A spring balancer on a robot pulls through a 39.94 mm rod, which slides about 220 mm in and out of the balancer's iron cover. The cover has a 60 mm bore, 29 mm long, and its outer face is the datum. The part to design guides the rod there. It must hold two bought liners, 50 mm outside and 30 long, and a 50 × 6 mm wiper in front of them. When the rod is unpinned for service, its 43 mm neck comes to rest on this part with about 11 kN. Inside the cover the springs leave a 106 mm wide space, and a moving disc comes to about 165 mm from the datum. The site is dusty; 3,000 a year.

Two liners close together would let the rod rock, and the cover is only 29 mm thick. So the bush reaches 100 mm into the free space inside the springs, with a liner at each end over a 95 mm span. It still stays 65 mm clear of the disc.

Only the first 23 mm, at 60.09, is a press fit. The rest is 59 mm in diameter and enters the bore freely. A 72 mm flange, 5 mm thick, rests on the cover and takes the spring force when the rod is unpinned.

The 50 mm bore is open from the inside and ends at a lip with a 40.5 mm hole. Liners and wiper all go in from behind, and the lip keeps the wiper in. The rod's neck also lands on the lip: 11 kN on π × 50 × 4 mm² is 18 MPa in shear. Mild steel is enough, as the liners take the wear. It is turned from tube and blackened.

The part in CadQuery (millimetres):

```python
"""Guide bush."""

import cadquery as cq


def tight(d):
    """A shaft that is pressed into a bore of that size: twice IT8 over it."""
    return d + (0.05 if d <= 18 else 0.07 if d <= 30 else 0.09)


lead = 0.5  # a lead-in at each end
COVER_NOSE = 405
SPRING_SEAT = 382
BUSH_D, BUSH_FLANGE, BUSH_LENGTH, BUSH_LIP = 60, (72, 5), 100, (40.5, 4)  # the lip keeps the wiper in: bore, width
LINER = (40.05, 50, 30)
WIPER_FACE = BUSH_FLANGE[1] - BUSH_LIP[1]

relief_r = (BUSH_D - 1) / 2
seat_r = tight(BUSH_D) / 2
flange_r, top = BUSH_FLANGE[0] / 2, BUSH_FLANGE[1]
bore_r, lip_r = LINER[1] / 2, BUSH_LIP[0] / 2
step = SPRING_SEAT - COVER_NOSE

# The profile of the turned piece: corners (radius, height)
outside = [
    (relief_r - lead, -BUSH_LENGTH),
    (relief_r, -BUSH_LENGTH + lead),
    (relief_r, step),
    (seat_r, step),
    (seat_r, 0),
    (flange_r, 0),
    (flange_r, top - lead),
    (flange_r - lead, top),
]
inside = [
    (lip_r + lead, top),
    (lip_r, top - lead),
    (lip_r, WIPER_FACE),
    (bore_r, WIPER_FACE),
    (bore_r, -BUSH_LENGTH + lead),
    (bore_r + lead, -BUSH_LENGTH),
]

result = (
    cq.Workplane("XZ")
    .polyline(outside + inside)
    .close()
    .revolve(360, (0, 0, 0), (0, 1, 0))
)
```
